The camera of a gimbal, 41 × 59 × 21 mm and 88 g, needs a mount on the tilt joint. Take the tilt axis as y and the lens direction as z. The camera's back lies at z = −9, its 41 mm side spans x = −21.3 to 19.7, and its end rests against the joint's round cap at y = −11. That cap is 6 mm long, with a flat at z = −9.4 holding two M2 threads at x = ±6.9, y = −14.1; a camera plug leaves it between x = −4.5 and 4.5. The customer's clamp bar uses two M2 thumb screws at x = 21.5 and −23.3, y = 17.6. A hand may push 30 N backward on either screw point. Light weight matters, since the motor swings it; 1,500 a year.

Low mass and a 30 N push at the end of a long reach point to slim prongs in 7075, milled so that every face touching camera and cap comes from one set-up.

A cross bar 6.8 mm wide and 5 mm deep carries two prongs. The plain one is 2.2 × 5 mm: 30 N × 20.5 mm over 9.2 mm³ gives 67 MPa where its root fillet begins. The other has a rib of the same width, a 1.5 mm ledge under the camera, and a lip 1.2 mm high that locates its edge. The post opposite has a flat that leaves 0.1 mm of play.

A lug reaches behind the cap and is split by a 9 mm gap for the plug. Its 0.4 mm step locates against the cap's end. The push levers the lug about its tip, so the two countersunk M2 screws share 30 × 34.1/2.4 = 426 N, about 100 MPa each and a quarter more in the nearer one. To save mass the prongs stop at the posts, and the plain one has no ledge: it reaches only 1.8 mm under the camera, so a round-edged camera can sit slightly askew.

The part in CadQuery (millimetres):

```python
"""Cradle. The camera's back lies on the bar, the ledge and the plain prong; the lip locates it."""

import cadquery as cq

TILT_BACK = 44.6  # roll axis to the tilt cover's face
M2 = 2
M2_CLEAR = 2.2
M2_HEAD = 3.8
M2_SINK = 4
HEAD_RIM = 0.3  # straight rim of a countersunk head: 1.2 high in all for M2, 1 for M1.6
LEAD_IN, EDGE = 0.3, 0.2
CORNER = 1.6  # inside corners of milled pockets
ROTOR_FACE = 13.2  # the height of the rotor's face above the hub's seat
HUB_SEAT = 14.4
SENSOR_H = 6
SENSOR_FLAT = 9.4
CRADLE_SCREW_X = 6.9
CRADLE_SCREW_Z = 2.9
PORT_HALF = 4.5
TILT_FACE = HUB_SEAT + ROTOR_FACE - TILT_BACK  # the tilt rotor's face
CAMERA = (41, 59, 21)  # the HERO3 and HERO4 body that the cradle takes
CRADLE_TOP, CRADLE_BOTTOM, LEDGE_T, LIP_H = -9, -14, 1.5, 1.2
BAR_NEAR, BAR_FAR, LUG_HALF, LUG_END = -12.3, -5.5, 10.4, -16.5
PRONG_IN, PRONG_OUT, PRONG_END = 17.9, 20.1, 17.4
LEDGE_IN, LIP_IN, LIP_OUT = -16.4, -21.3, -22.7
RIB_IN = -20.5
POST_Y, POST_R, PLAIN_POST_X, LIP_POST_X = 17.6, 2.4, 21.5, -23.3  # the posts take M2 x 25 thumb screws
POST_RISES, SEAT_PLAY = (0.8, 2), 0.1
CRADLE_BLEND, CRADLE_CORNER = 2.6, 1.6


def span(x0, x1, y0, y1, z0=CRADLE_BOTTOM, z1=0):
    """A block between these limits."""
    return cq.Workplane("XY", origin=(x0, y0, z0)).box(x1 - x0, y1 - y0, z1 - z0, centered=False)


def turned(*profile):
    """A solid of revolution about z through (radius, z) points."""
    return cq.Workplane("XZ").polyline(profile).close().revolve(360, (0, 0, 0), (0, 1, 0))


def sunk_hole(depth, clear=M2_CLEAR, sink=M2_SINK, head=M2_HEAD, above=4):
    """The room for a countersunk screw whose head ends at z = 0 and whose shank points to -z."""
    cone = head / 2 + HEAD_RIM
    return turned((0, above), (sink / 2, above), (sink / 2, sink / 2 - cone), (clear / 2, clear / 2 - cone), (clear / 2, -depth), (0, -depth))


def lead_in(d, size=LEAD_IN):
    """The chamfer at the mouth of a bore that runs from z = 0 down."""
    return turned((0, 0), (d / 2 + size, 0), (d / 2, -size), (0, -size))


CRADLE_POSTS = [(PLAIN_POST_X, POST_Y), (LIP_POST_X, POST_Y)]
CRADLE_SCREWS = [(x, TILT_FACE + CRADLE_SCREW_Z) for x in (-CRADLE_SCREW_X, CRADLE_SCREW_X)]


def cradle_plan(left):
    """The lug, the cross bar and the two prongs with their posts; left is the inner edge of the prong that has the lip."""
    port = TILT_FACE + SENSOR_H
    corners = [(LIP_OUT, BAR_NEAR), (-LUG_HALF, BAR_NEAR), (-LUG_HALF, LUG_END), (-PORT_HALF, LUG_END), (-PORT_HALF, port), (PORT_HALF, port), (PORT_HALF, LUG_END),
               (LUG_HALF, LUG_END), (LUG_HALF, BAR_NEAR), (PRONG_OUT, BAR_NEAR), (PRONG_OUT, PRONG_END), (PRONG_IN, PRONG_END), (PRONG_IN, BAR_FAR),
               (left, BAR_FAR), (left, PRONG_END), (LIP_OUT, PRONG_END)]
    plan = cq.Sketch().polygon(corners + corners[:1])
    for radius, picked in ((CRADLE_CORNER, (0, 9)), (CRADLE_BLEND, (12, 13)), (0.6, (2, 7, 11, 14))):
        for k in picked:
            plan = plan.vertices(cq.selectors.NearestToPointSelector((*corners[k], 0))).fillet(radius).reset()
    plan = plan.push(CRADLE_POSTS).circle(POST_R).reset().clean()
    # out and back in: rounds the inside corners as a cutter leaves them round an outline
    outline = plan.wires().val().offset2D(CORNER)[0].offset2D(-CORNER)[0]
    return cq.Sketch().face(outline)


def cradle_seat():
    """The camera's seat, clear of lip, posts and step."""
    return (
        span(LIP_IN + POST_R, 2 * PRONG_OUT, LUG_END, POST_Y - 2 * POST_R)
        .cut(span(LIP_IN, LUG_HALF + 2 * CRADLE_CORNER, LUG_END, (BAR_NEAR + BAR_FAR) / 2))
    )


def edge_break(outline, within, size=EDGE):
    """The metal that a chamfer takes off the cradle's top, along the part of its outline within an area."""
    top = cq.Workplane("XY", origin=(0, 0, CRADLE_TOP))
    kept = top.placeSketch(outline).extrude(-2 * size).faces(">Z").edges().chamfer(size)
    return top.placeSketch(outline).extrude(-size).intersect(within).cut(kept)


ledge_plan = cradle_plan(LEDGE_IN)
top = cq.Workplane("XY", origin=(0, 0, CRADLE_TOP))

cradle = (
    cq.Workplane("XY", origin=(0, 0, CRADLE_BOTTOM))
    .placeSketch(cradle_plan(RIB_IN))
    .extrude(CRADLE_TOP - CRADLE_BOTTOM)
)
cradle = cradle.union(top.placeSketch(ledge_plan).extrude(-LEDGE_T))
lip = top.placeSketch(ledge_plan).extrude(LIP_H).intersect(span(2 * LIP_OUT, LIP_IN, BAR_NEAR, 2 * POST_Y))
cradle = cradle.union(lip)

for point, rise in zip(CRADLE_POSTS, POST_RISES):  # each post has a flat toward the camera
    post = top.pushPoints([point]).circle(POST_R).extrude(rise)
    cradle = cradle.union(post.cut(span(LIP_IN, LIP_IN + CAMERA[0] + SEAT_PLAY, 0, 2 * POST_Y)))

# the step that the sensor cap sits in
step_half = LUG_HALF + CRADLE_CORNER
step = span(-step_half, step_half, TILT_FACE - SENSOR_H, TILT_FACE + SENSOR_H, -SENSOR_FLAT, 0).edges("|Z").fillet(CORNER)
cradle = cradle.cut(step)

cradle = cradle.cut(edge_break(ledge_plan, cradle_seat()))

cradle = cradle.cut(
    cq.Workplane("XY", origin=(0, 0, CRADLE_BOTTOM)).pushPoints(CRADLE_POSTS).circle(M2 / 2).extrude(-CRADLE_BOTTOM)
)
for (x, y), rise in zip(CRADLE_POSTS, POST_RISES):
    cradle = cradle.cut(lead_in(M2).translate((x, y, CRADLE_TOP + rise)))
for x, y in CRADLE_SCREWS:
    screw = sunk_hole(-CRADLE_BOTTOM).rotate((0, 0, 0), (1, 0, 0), 180)
    cradle = cradle.cut(screw.translate((x, y, CRADLE_BOTTOM)))

result = cradle
```
